- Holds one motor at the end of a quadcopter's arm.
- Datum: motor axis at the height of the arm's top face; x outward, z up.
- Motor: can 10.0 × 20 mm, bottom at z −4.4, two leads out below. Full throttle pulls it up with 0.6 N and twists it with 3.3 mN·m; about 6 W becomes heat. Pushed in by thumb.
- Arm: 8 mm wide, below z 0, ending at x −6.7. Brick pins, 4.84 mm with 5.9 mm collars, stand 7.75 mm up at x −10.7 and −18.7.
- Lead cover: a 9.5 mm spigot enters from below, up to z −5.8.
- Propeller guard: its clip, 12.5 mm inside, grips from z −7.8 to 1.8 and opens toward the arm. Windows 2.7 wide, 2.9 high at ±65° from x, centred on z −1.4.
- 80,000 a year.

Heat from the motor rules out plain ABS for a grip that must last, so I mould this in PC-ABS.

The socket is 12.5 mm outside to suit the guard, with walls of about 1.1 mm. Three straight V ribs stand 9.9 mm across for the 10.0 mm can. The wall springs between them, where a plain tight bore would vary far more in force. I expect about 30 N to push the motor home. The same grip at 5 mm radius resists 150 mN·m, against 3.3. A shoulder at z −4.4 stops the can and leaves a 7.5 mm opening for the leads.

The lug is 8 mm wide and 7.8 high, with two counterbored brick holes that let the pins snap in. Small pockets between them thin the section.

Two catches, 0.6 mm proud, fill the guard's windows. Two ribs 1.8 mm above the clip are a second stop if it rides off them.

The model, in FreeCAD:

```python
"""Motor mount. The arm's top face, z 0 in the brief, is at z 21.4 here (LUG_Z); x and y are the same."""

import math
import FreeCAD as App
import Part
from FreeCAD import Vector

DRAFT = 1.0
PITCH = 8.0
PIN_HOLE, PIN_SINK_D, PIN_SINK = 4.8, 6.2, 0.8
BEAM_W, BEAM_H, BEAM_HOLES = 8.0, 7.8, 5
FIRST_HOLE = 10.7
ARM_HOLES = [-FIRST_HOLE - k * PITCH for k in range(BEAM_HOLES)]
FOOT_H = 10.4
TROUGH_H = 3.2
BEAM_Z = FOOT_H + TROUGH_H
LUG_Z = BEAM_Z + BEAM_H
SEAM_Z = LUG_Z + BEAM_H
MOTOR_Z = 17.0
SOCKET_D, SOCKET_BORE, SOCKET_GRIP = 12.5, 10.1, 9.9
RIB_Z, CATCH_ANGLE, CATCH_W, CATCH_H = 25.0, 65.0, 2.4, 2.8
ORIGIN, UP = Vector(0, 0, 0), Vector(0, 0, 1)


def polygon(points):
    """A closed wire through the points."""
    return Part.makePolygon([*points, points[0]])


def turned(*profile):
    """A solid of revolution about z from (radius, z) corners."""
    face = Part.Face(polygon([Vector(x, 0, z) for x, z in profile]))
    return face.revolve(ORIGIN, UP, 360)


def tapered(outline, z0, z1, draft=DRAFT):
    """An outline raised or sunk from z0 to z1, narrowing by the draft. outline(inset) gives its wire at z = 0."""
    inset = abs(z1 - z0) * math.tan(math.radians(draft))
    start = outline(0).translated(Vector(0, 0, z0))
    end = outline(inset).translated(Vector(0, 0, z1))
    return Part.makeLoft([start, end], True, True)


def oblong(w, l, r=0.0):
    def outline(inset):
        x, y = w / 2 - max(r, inset), l / 2 - max(r, inset)
        corners = [Vector(x, y, 0), Vector(-x, y, 0), Vector(-x, -y, 0), Vector(x, -y, 0)]
        if not r:
            return polygon(corners)
        arcs = [Part.makeCircle(r - inset, c, UP, 90 * k, 90 * k + 90) for k, c in enumerate(corners)]
        edges = []
        for k, arc in enumerate(arcs):
            following = arcs[(k + 1) % 4]
            edges += [arc, Part.makeLine(arc.Vertexes[-1].Point, following.Vertexes[0].Point)]
        return Part.Wire(edges)
    return outline


def diamond(inset):
    """A square of corner radius 0.5 with a corner on +x."""
    c = 0.5 - inset * math.sqrt(2)
    return polygon([Vector(c, 0, 0), Vector(0, c, 0), Vector(-c, 0, 0), Vector(0, -c, 0)])


def waist_corner(inset):
    """The waist pockets' outline, on the arm's +y side."""
    x0, y0, x1, y1 = 0.4, 1.6, 1.2, BEAM_W / 2 - 1.0
    slope = (x1 - x0) / (y1 - y0)
    shift = inset * math.hypot(1, slope)
    x0, x1 = x0 + inset * slope - shift, x1 - inset * slope - shift
    y0, y1 = y0 + inset, y1 - inset
    return polygon([Vector(x0, y0, 0), Vector(x1, y1, 0), Vector(-x1, y1, 0), Vector(-x0, y0, 0)])


def polar(shape, radius, angles):
    """Copies of a shape around z, turned with the angle."""
    return [shape.translated(Vector(radius, 0, 0)).rotated(ORIGIN, UP, a) for a in angles]


def pin_hole():
    """Toy-brick pin hole through a beam from z = 0 up, counterbored at both ends and drafted from the middle."""
    r, sink, top = PIN_HOLE / 2, PIN_SINK_D / 2, BEAM_H - PIN_SINK
    return turned((0, 0), (sink, 0), (sink - 0.02, PIN_SINK), (r + 0.035, PIN_SINK), (r, BEAM_H / 2), (r + 0.035, top), (sink - 0.02, top), (sink, BEAM_H), (0, BEAM_H))


def waist_pockets():
    return [tapered(waist_corner, 0, 2.4), tapered(waist_corner, BEAM_H, BEAM_H - 2.4)]


r, bore = SOCKET_D / 2, SOCKET_BORE / 2

# arm with a round end, drafted upwards
w0 = BEAM_W / 2
w1 = w0 - BEAM_H * math.tan(math.radians(0.6))
end = Vector(ARM_HOLES[1], 0, LUG_Z)
section = polygon([end + Vector(0, -w0, 0), end + Vector(0, w0, 0), end + Vector(0, w1, BEAM_H), end + Vector(0, -w1, BEAM_H)])
arm = Part.Face(section).extrude(Vector(-ARM_HOLES[1], 0, 0))
arm_end = Part.makeCone(w0, w1, BEAM_H, end, UP, 180).rotated(end, UP, 90)
mount = arm.fuse(arm_end).removeSplitter()
socket = turned((0, BEAM_Z), (r - 0.09, BEAM_Z), (r, LUG_Z), (r - 0.08, SEAM_Z - 0.15), (r - 0.2, SEAM_Z), (0, SEAM_Z))
mount = mount.fuse(socket).removeSplitter()

# ribs that keep the guard's clip down, and catches for its windows
clip_ribs = polar(tapered(oblong(1.4, 2.6, 0.3), RIB_Z, SEAM_Z), r, (90, 270))
catches = polar(tapered(oblong(1.2, CATCH_W), LUG_Z, LUG_Z - CATCH_H), r, (-CATCH_ANGLE, CATCH_ANGLE))
mount = mount.fuse(clip_ribs + catches).removeSplitter()

# motor seat with lead-in and shoulder; the lead cover's spigot enters from below
mount = mount.cut(turned((0, BEAM_Z), (bore + 0.2, BEAM_Z), (bore - 0.08, BEAM_Z + 0.3), (bore - 0.11, MOTOR_Z - 1), (3.8, MOTOR_Z - 1), (3.75, MOTOR_Z), (bore, MOTOR_Z),
                         (bore + 0.11, SEAM_Z - 0.3), (bore + 0.16, SEAM_Z), (0, SEAM_Z)))

# three straight V ribs with a lead-in grip the can; the wall springs between them, and a thumb seats the motor with about 30 N
rib_top = SEAM_Z - 1.7
rib = tapered(diamond, MOTOR_Z, rib_top, 0)
lead_in = tapered(diamond, rib_top, rib_top + 1.2, 11)
for part in (rib, lead_in):
    mount = mount.fuse(polar(part, SOCKET_GRIP / 2 + 0.5, (0, 120, 240))).removeSplitter()

holes = [pin_hole().translated(Vector(x, 0, LUG_Z)) for x in ARM_HOLES[:2]]
pockets = [p.translated(Vector(ARM_HOLES[0] - PITCH / 2, 0, LUG_Z)) for p in waist_pockets()]
mount = mount.cut(holes + pockets).removeSplitter()

result = mount
Part.show(result)
```
